- Fixes a hinge's two links to a door and hides them in its bore.
- Datum: bore centre on the door's back, x toward the door's edge, z out of the door.
- Bore 35 mm across, 12 mm deep. Holes for 4 mm countersunk wood screws at x -6, y ±24.
- Two J-shaped wires of 2.5 mm lie in y at (x, z) = (8, -6), (12.4, -2.7) and (13, -8.3). Their long legs cross at the last two. At the first a short stub enters from each side and ends 4.3 mm from the middle, so that the inner link passes between.
- The outer link, 12.5 mm wide, turns at the first. Its tip reaches z -10.6. Shut, its other end and the arm's nose, 17.3 mm wide, fill a 4 mm radius about (-11.4, -3.2).
- The inner link, 7.2 mm wide, turns at the second and leaves over the front rim.
- At full opening the outer link points 32° up. Lands on its sides, 8 to 11 mm from its pivot and 0.85 mm above the pivot line, must stop there with 900 N in all.
- Beyond x 4 the cabinet comes within 0.8 mm of the door.
- Steam; 3 million yearly.

A deep, closed shape with walls for the wires suits drawing. I use 0.8 mm DC01, drawn in stages, pierced afterwards and nickel plated.

The trough is 11.3 mm deep outside, leaving 0.7 mm under it. It is up to 24.6 mm wide, to take the arm's nose, and narrows to a 12.7 mm throat, which guides the outer link with 0.2 mm of play. A window in the floor frees the link's tip. The front wall has an 8.4 mm notch for the inner link, and beside it two coined flats that take the stop load. The thin wall needs the bore's wood behind it for that load.

A hollow flange, 63 × 21 mm and 2.7 mm high, reaches the screws. Its dimpled seats stand on the door, so the screws cannot crush it. Toward the door's edge the rim drops to 0.5 mm, below the cabinet's 0.8 mm, and forms round wings of 34.9 mm diameter that cover the bore.

The model, in build123d:

```python
"""Cup."""

from functools import cache
from math import acos, atan2, cos, degrees, dist, radians, sin, tan
from build123d import *

FULL_OPENING = 110
FRONT_PIVOT, REAR_PIVOT = (-6, 15.8), (2, 7.5)  # x, z on the arm
STUB_PIVOT, WIRE_SPAN = (8, -6), 5.5  # x, z in the cup
PIVOT_LEG_ANGLE, ANCHOR_LEG_ANGLE = 37, -25  # from the stubs to the wires' long legs
OUTER_L, INNER_L = 19.6, 17.2  # between pivots
PIN_HOLE = 2.6
BEND_R, TIGHT_R = 0.7, 0.2  # inside radii of the pressings, as formed and as restruck
BORE_D, CUP_PITCH, CUP_SCREW_X = 35, 48, -6
CUP_T, CUP_DEPTH, FLANGE_H = 0.8, 11.3, 2.7
FLANGE_X, FLANGE_W, FLANGE_L, FLANGE_R, SKIRT_ANGLE, SKIRT_FOOT = -10, 21, 63, 4.5, 70, 0.4
COVER_D, COVER_Z, JOGGLE_X = 34.9, 0.5, (2, 4)  # the wings that cover the bore are sunk in it, clear of the cabinet's edge
TROUGH_R, TROUGH_BACK, TROUGH_W, THROAT_W, SHOULDER_X, THROAT_X = 16.6, -15.8, 24.6, 12.7, -0.5, 4.5
TROUGH_CORNER, FLOOR_R, MOUTH_R = 1.8, 0.8, 0.5
FLOOR_WINDOW_X, FLOOR_WINDOW_W = (4.8, 11.3), 12
NOTCH_W, NOTCH_Z = 8.4, -2  # in the front wall, for the inner link
SEAT_D, SEAT_HOLE, SEAT_ANGLE = 7.7, 4.3, 54  # for countersunk 4 mm wood screws
SEAT_DEPTH = FLANGE_H - CUP_T  # the seats stand on the door
STOP_Z, STOP_X = 0.85, (8, 11)  # the lands that meet two coined flats on the cup's rim at full opening
UP = (Align.CENTER, Align.CENTER, Align.MIN)


def polar(start, length, angle):
    return start[0] + length * cos(radians(angle)), start[1] + length * sin(radians(angle))


def heading(a, b):
    return degrees(atan2(b[1] - a[1], b[0] - a[0]))


def apex(a, from_a, b, from_b):
    """The point at these distances from a and b, on the right of the way from a to b."""
    base = dist(a, b)
    return polar(a, from_a, heading(a, b) - degrees(acos((from_a**2 + base**2 - from_b**2) / (2 * from_a * base))))


def linkage(opening):
    """The cup's two pivots (x, z) with the door so many degrees open."""
    way = PIVOT_LEG_ANGLE + opening - 90
    stub = apex(FRONT_PIVOT, OUTER_L, polar(REAR_PIVOT, -WIRE_SPAN, way), INNER_L)
    return stub, polar(stub, WIRE_SPAN, way)


def both_sides(half):
    """Corners (x, y, ...) of an outline that is symmetric about y = 0."""
    return [(x, -y, *rest) for x, y, *rest in half] + half[::-1]


WIRE_HOLES = [STUB_PIVOT] + [polar(STUB_PIVOT, WIRE_SPAN, a) for a in (PIVOT_LEG_ANGLE, ANCHOR_LEG_ANGLE)]
CUP_SCREWS = [(CUP_SCREW_X, side * CUP_PITCH / 2) for side in (1, -1)]
THROAT_OUT = THROAT_W / 2 + CUP_T
STOP_ANGLE = heading(linkage(FULL_OPENING)[0], FRONT_PIVOT) + 90 - FULL_OPENING  # of the outer link in the cup
FLOOR_WINDOW = both_sides([(x, FLOOR_WINDOW_W / 2, 1) for x in FLOOR_WINDOW_X])
NOTCH = [(y, z, r) for z, y, r in both_sides([(2, NOTCH_W / 2, 0), (NOTCH_Z, NOTCH_W / 2, 0.6)])]


def outline(corners):
    with BuildSketch() as sketch:
        Polygon(*[c[:2] for c in corners], align=None)
        for x, y, radius in corners:
            if radius:
                fillet(sketch.vertices().sort_by_distance((x, y))[0], radius)
    return sketch.sketch


def frame(point, angle=0):
    return Pos(point[0], 0, point[1]) * Rot(0, -angle, 0)


def level(edges, z):
    return edges.filter_by(Plane.XY).filter_by_position(Axis.Z, z - 0.01, z + 0.01)


def embossed(form, plan, z, height, angle, t, o):
    """The form with a boss (height > 0) or a dimple on its flat at z; plan is the outline on that flat."""
    way, radius = (1, BEND_R) if height > 0 else (-1, TIGHT_R)
    with BuildPart() as part:
        add(form)
        with BuildSketch(Plane.XY.offset(z - o)):
            add(plan)
            if o:
                offset(amount=-way * o * tan(radians(angle / 2)))
        extrude(amount=height, mode=Mode.ADD if height > 0 else Mode.SUBTRACT)
        walls = part.faces(Select.LAST).filter_by(Plane.XY, reverse=True)
        draft(walls, Plane.XY.offset(z - o), 90 - angle)
        rims = part.edges(Select.LAST)
        fillet(level(rims, z - o + max(height, 0)), radius + t - o)
        if height > 0:
            fillet(level(rims, z - o), radius + o)
    return part.part


@cache
def cup_form(o):
    with BuildSketch() as flange, Locations((FLANGE_X, 0)):
        RectangleRounded(FLANGE_W - 2 * SKIRT_FOOT, FLANGE_L - 2 * SKIRT_FOOT, FLANGE_R - SKIRT_FOOT)
    with BuildSketch() as seats, Locations(CUP_SCREWS):
        Circle(SEAT_D / 2)
    with BuildPart() as flat:
        with BuildSketch(Plane.XZ):
            add(outline([(-40, CUP_T - o, 0), (-40, -20, 0), (40, -20, 0), (40, COVER_Z - o, 0), (JOGGLE_X[1], COVER_Z - o, 4), (JOGGLE_X[0], CUP_T - o, 4)]))
        extrude(amount=50, both=True)
    form = embossed(flat.part, flange.sketch, CUP_T, FLANGE_H - CUP_T, SKIRT_ANGLE, CUP_T, o)
    form = embossed(form, seats.sketch, FLANGE_H, -SEAT_DEPTH, SEAT_ANGLE, CUP_T, o)
    with BuildPart() as cup:
        add(form)
        with BuildSketch(Plane.XY.offset(CUP_T - CUP_DEPTH - o)) as trough:
            Polygon(*both_sides([(TROUGH_BACK, TROUGH_W / 2), (SHOULDER_X, TROUGH_W / 2), (THROAT_X, THROAT_W / 2), (BORE_D, THROAT_W / 2)]), align=None)
            Circle(TROUGH_R, mode=Mode.INTERSECT)
            fillet(trough.vertices(), TROUGH_CORNER)
            if o:
                offset(amount=o)
        extrude(amount=20, mode=Mode.SUBTRACT)
        fillet(cup.edges(Select.NEW), MOUTH_R + CUP_T - o)
        fillet(level(cup.edges(), CUP_T - CUP_DEPTH - o), FLOOR_R + o)
        if not o:
            with Locations(frame(STUB_PIVOT, STOP_ANGLE) * Pos(sum(STOP_X) / 2, 0, STOP_Z)):  # coined stop
                Box(STOP_X[1] - STOP_X[0], THROAT_W + 0.2, 2, align=UP, mode=Mode.SUBTRACT)
    return cup.part


with BuildPart() as cup:
    add(cup_form(0))
    add(cup_form(CUP_T), mode=Mode.SUBTRACT)
    with BuildSketch() as plan:  # flange and wings
        with Locations((FLANGE_X, 0)):
            RectangleRounded(FLANGE_W, FLANGE_L, FLANGE_R)
        Circle(COVER_D / 2)
        fillet([v for v in plan.vertices() if v.X > 0 and THROAT_W < abs(v.Y) < BORE_D / 2], 1)
        with Locations(CUP_SCREWS):
            Circle(SEAT_HOLE / 2, mode=Mode.SUBTRACT)
        add(outline(FLOOR_WINDOW), mode=Mode.SUBTRACT)
    extrude(amount=20, both=True, mode=Mode.INTERSECT)
    with BuildSketch(Plane.XZ), Locations(WIRE_HOLES):
        Circle(PIN_HOLE / 2)
    extrude(amount=THROAT_OUT + 1, both=True, mode=Mode.SUBTRACT)
    with BuildSketch(Plane.YZ.offset(TROUGH_R)):
        add(outline(NOTCH))
    extrude(amount=2, both=True, mode=Mode.SUBTRACT)

result = cup.part
```
